One end of the vehicle rests on a rocking axle, and we need the pin it rocks on.

Measured from the pin's middle, two fixed lugs stand at 107.5 to 127.5 mm on each side, bored 50 mm. Inside them, at 80 to 105 mm, sit the rocker's two bronze bushes with graphite plugs, also 50 mm in the bore. A loose shim ring, 2 mm thick and bored 50 mm, lies between each bush and its lug. Lugs and rocker are welded parts, lined up on a mandrel, and the pin must still go in by hand from one end.

The pin carries up to 28 kN in braking, shared by both sides, and the axle's one braked wheel pulls with 4.3 kN in the pin's direction, 540 mm beside it and 290 mm below, while the axle swings ±1° over uneven floors for years without grease. It must neither turn nor wander: an 8 mm keeper plate lies across one end, with two holes for M8, 26 mm apart. Nothing may stand out past the lug at the other end. We build 20 a year.

Strength hardly matters here. The load puts 14 kN on each side. The braked wheel also twists the axle: over the 185 mm between the bushes' middles it adds 4.3 x 290 / 185 = 6.7 kN upright and 4.3 x 540 / 185 = 12.6 kN sideways. The worse side so passes 24 kN from bush to lug over a lever of 25 mm, which gives 50 MPa in a 49.7 mm pin. What counts is the surface, because the bushes rub on the same small arc without grease. So the pin is turned from 42CrMo4, hardened and ground.

The diameter is 49.7 mm in 50 mm bores. The 0.3 mm of play lets it pass four bores that were welded into place. A 2 mm chamfer on the leading end helps it find each one.

At 255 mm long it ends flush with both lugs. The keeper's end has two M8 threads, 16 mm deep and 26 mm apart. Two screws off the axis stop the pin from turning as well as from sliding, so it needs no groove or cross hole in its loaded length.

The model, in CadQuery:

```python
"""Pivot pin. The keeper's end lies on z = 0, and the pin's middle at z = 127.5."""

import cadquery as cq

WEB_X = 80
ROCKER_WEB_T = 20
PIVOT_D = 50
BUSH_FLANGE = 5
LUG_T = 20
PIN_PLAY, SHIM_T = 0.3, 2  # webs and lugs are bored loose and welded on a mandrel; the shims are chosen at fitting
LUG_X = WEB_X + ROCKER_WEB_T + BUSH_FLANGE + SHIM_T + 0.5
KEEPER_PIN_PITCH = 26
TAP_DRILL = {3: 2.5, 4: 3.3, 5: 4.2, 6: 5, 8: 6.8, 10: 8.5, 12: 10.2, 20: 17.5}
PIN_HOLE = (16, 20)


def blind_thread(d, thread, hole):
    """What drill and tap take away, from z = 0 up."""
    core = TAP_DRILL[d]
    return (
        cq.Workplane("XZ")
        .polyline([
            (0, 0),
            (d / 2, 0),
            (d / 2, thread),
            (core / 2, thread),
            (core / 2, hole),
            (0, hole + 0.3 * core),
        ])
        .close()
        .revolve(360, (0, 0, 0), (0, 1, 0))
    )


PIN_D, PIN_L = PIVOT_D - PIN_PLAY, 2 * (LUG_X + LUG_T)

pin = (
    cq.Workplane("XY")
    .circle(PIN_D / 2)
    .extrude(PIN_L)
    .faces("<Z").edges().chamfer(1)
    .faces(">Z").edges().chamfer(2)
)
for x in (-KEEPER_PIN_PITCH / 2, KEEPER_PIN_PITCH / 2):
    pin = pin.cut(blind_thread(8, *PIN_HOLE).translate((x, 0, 0)))

result = pin
```
